In a robot arm that keeps its tool level by rods, this lever sits at the elbow and passes the level from one rod to the other. Everything counts from the elbow shaft's centre.

- Shaft: 10 mm, ground. The lever turns with it.
- Rear rod's pin: 55 mm out at 18° above the rearward horizontal. Front rod's pin: 55 mm out at 105°. Both are 6.02 mm where they are pressed in.
- The rods pass on opposite faces, 7 mm apart.
- A collar 24 mm across lies against the front rod's side, with three M3 threads at radius 8.6 mm. On the other face an 18 mm collar bears flat.
- Other links pass close: stay within 15 mm of the shaft's centre and 10 mm of the lines between the three centres.
- The rods pull or push with up to 80 N (front) and 100 N (rear).
- Any change in the angle between the pins tilts the tool.
- 300 a year.

Angle error is the enemy here, so the shaft's bore and both pin holes are milled in one set-up, from 6061 plate. Between the rods there are 7 mm; a plate of 6 mm leaves 0.5 mm on each side.

Two plain arms would be strong enough. The rear rod's 2.5 N m on a bar of 9.5 x 6 mm is 28 MPa. I still join the two pins with a third bar, since a closed frame flexes less between them than two separate levers do. All three bars are 9.5 mm wide, with 4.5 mm fillets that a cutter can reach.

The eyes have a 9 mm radius, which leaves 6 mm of metal round pins that are pressed in. The hub has a 14 mm radius and covers the collar. The three M3 screws are countersunk flush, because the second collar bears right over their heads. The shaft's bore is 10 mm, with only 0.01 mm of play.

The model, in CadQuery:

```python
"""Triangle. Turns with the elbow shaft, and passes the level from the rear rod to the front one."""

import math

import cadquery as cq


def polar(length, angle):
    return cq.Vector(length * math.cos(math.radians(angle)), length * math.sin(math.radians(angle)), 0)


LEVER_LENGTH, REAR_LEVER_ANGLE, FRONT_LEVER_ANGLE = 55, 18, 105
REAR_LEVER, FRONT_LEVER = polar(LEVER_LENGTH, REAR_LEVER_ANGLE), polar(LEVER_LENGTH, FRONT_LEVER_ANGLE)
CLEAR = {3: 3.4, 4: 4.5, 5: 5.3}
SUNK_HEAD = {3: (6.72, 2), 4: (8.96, 2.5)}  # ISO 10642: head, key
LEAD = 0.4  # lead-in chamfers
EDGE = 0.5  # chamfer round the plates, links and covers
FORE_BEARING = (10, 22, 6, 13.8)  # F6900-2RS
ROD_BEARING = (6, 13, 5, 8.2)  # 686-2RS
LINK_T = 6
EYE_R = 9
TRIANGLE_HUB_R, TRIANGLE_BAR, TRIANGLE_FILLET = 14, 9.5, 4.5
TRIANGLE_BOLTS = [polar(8.6, 60 + 120 * k) for k in range(3)]
PIN_D = ROD_BEARING[0]
AXLE_D = FORE_BEARING[0]


def side(a, b, radius):
    """A bar from a to b, with a disc round a."""
    length = (b - a).Length
    return (
        cq.Workplane(cq.Plane(origin=a, xDir=b - a, normal=(0, 0, 1)))
        .circle(radius)
        .extrude(LINK_T)
        .center(length / 2, 0)
        .slot2D(length + TRIANGLE_BAR, TRIANGLE_BAR)
        .extrude(LINK_T)
    )


corners = [cq.Vector(0, 0, 0), REAR_LEVER, FRONT_LEVER]
triangle = (
    side(corners[0], corners[1], TRIANGLE_HUB_R)
    .union(side(corners[1], corners[2], EYE_R))
    .union(side(corners[2], corners[0], EYE_R))
    .edges("|Z")
    .fillet(TRIANGLE_FILLET)
    .faces("|Z")
    .edges()
    .chamfer(EDGE)
)
triangle = (
    triangle.faces(">Z")
    .workplane(origin=(0, 0, LINK_T))
    .pushPoints([(0, 0)])
    .cskHole(AXLE_D, AXLE_D + 2 * LEAD, 90)
    .pushPoints([(p.x, p.y) for p in (REAR_LEVER, FRONT_LEVER)])
    .cskHole(PIN_D, PIN_D + 2 * LEAD, 90)
    .pushPoints([(p.x, p.y) for p in TRIANGLE_BOLTS])
    .cskHole(CLEAR[3], SUNK_HEAD[3][0], 90)
)

result = triangle
```
